Under a food cabinet hang three scoops. Shut, each closes an opening and takes about 50 g of diced food at a time; tipped 59° forward, it lets the food slide into a pot. This part is the scoop's floor. 150 a year. Datum: the tipping axis; sizes in mm.

- The cabinet's underside is 12 below the axis, and its floor is 1.5 thick. The opening is 84 wide, from 15.2 behind the axis to 71 ahead, where it is open to the front.
- The gap at both sides of the scoop must be covered from below, as far back as the tipping allows.
- Doors begin 75.5 ahead and leave a gap 72 wide; their front sheet is 87.5 ahead.
- Two side walls of 1 mm sheet stand on the floor, 76 apart at the axis and 62 apart 82 ahead.
- An 8 mm rod turns with the scoop, 32 behind the axis and 1 below it.
- Food must not escape to the rear. Steam; washed often.

The floor must be a slide, a lid and a back wall in one. It is 1 mm stainless 304, cut by laser with a single bend, and takes the side walls by welding.

Its upper face lies 12 mm below the axis, level with the cabinet's underside. The middle is 83 mm wide and fits the opening with 0.5 mm at each side. Lips widen it to 94 mm and lap 5 mm under each edge, so they cover the gaps. They end 8 mm ahead of the axis, because further back they would rise against the cabinet's underside as the scoop tips.

Ahead of the doors' back the sheet narrows to 68 mm, which passes the 72 mm gap with 2 mm a side and is still wider than the walls there. It ends 86.5 mm ahead, 1 mm short of the door's front sheet.

At 12 mm behind the axis the sheet bends up by 45° and rises 16 mm. This ramp keeps food from running back, passes the opening's rear edge with 0.2 mm to spare and clears the rod by over 1 mm.

CAD program (CadQuery, mm):

```python
"""Shutter. The floor of a scoop. Shut, it laps under the side edges of its opening and takes the dose;
then it tips, and the dose slides from rest into the middle of the pot."""

import math

import cadquery as cq

SOFFIT = 1255
SKIN = 1.5
SHELL_T = 1
CABINET_FLOOR = SOFFIT + SKIN
UPPER_FRONT = -313
SHUTTER_Y = -242
SHUTTER_RISE = 10.5
SHUTTER_LONG = 86.5
SHUTTER_Z = CABINET_FLOOR + SHUTTER_RISE
CHUTE_HALF = 42
DOOR_NOTCH = 36

SHUTTER_FLOOR = SOFFIT - SHUTTER_Z
RAMP = 12
RAMP_RISE = 16

lap, door = CHUTE_HALF + 5, UPPER_FRONT - SHUTTER_Y - 3
underside = SHUTTER_FLOOR - SHELL_T
bend = RAMP + SHELL_T * math.tan(math.radians(22.5))
lean = SHELL_T * math.sqrt(0.5)

# Floor and ramp, one bent sheet
ramp = (
    cq.Workplane("YZ")
    .workplane(offset=0.5 - CHUTE_HALF)
    .polyline(
        [
            (-SHUTTER_LONG, SHUTTER_FLOOR),
            (RAMP, SHUTTER_FLOOR),
            (RAMP + RAMP_RISE, SHUTTER_FLOOR + RAMP_RISE),
            (RAMP + RAMP_RISE + lean, SHUTTER_FLOOR + RAMP_RISE - lean),
            (bend, underside),
            (-SHUTTER_LONG, underside),
        ]
    )
    .close()
    .extrude(2 * CHUTE_HALF - 1)
    .edges(cq.selectors.NearestToPointSelector((0, RAMP, SHUTTER_FLOOR)))
    .fillet(SHELL_T)
    .edges(cq.selectors.NearestToPointSelector((0, bend, underside)))
    .fillet(2 * SHELL_T)
)

# Laps under the side edges of the opening
laps = (
    cq.Workplane("XY")
    .box(2 * lap, -8 - door, SHELL_T, centered=(True, False, False))
    .translate((0, door, underside))
    .edges("|Z")
    .fillet(2)
)

# Notches beside the door
notches = (
    cq.Workplane("XY", origin=(0, (door - SHUTTER_LONG) / 2, SHUTTER_FLOOR - 2))
    .rarray(lap + DOOR_NOTCH - 2, 1, 2, 1)
    .rect(lap - DOOR_NOTCH + 2, door + SHUTTER_LONG)
    .extrude(4)
)

result = ramp.union(laps).cut(notches)
```
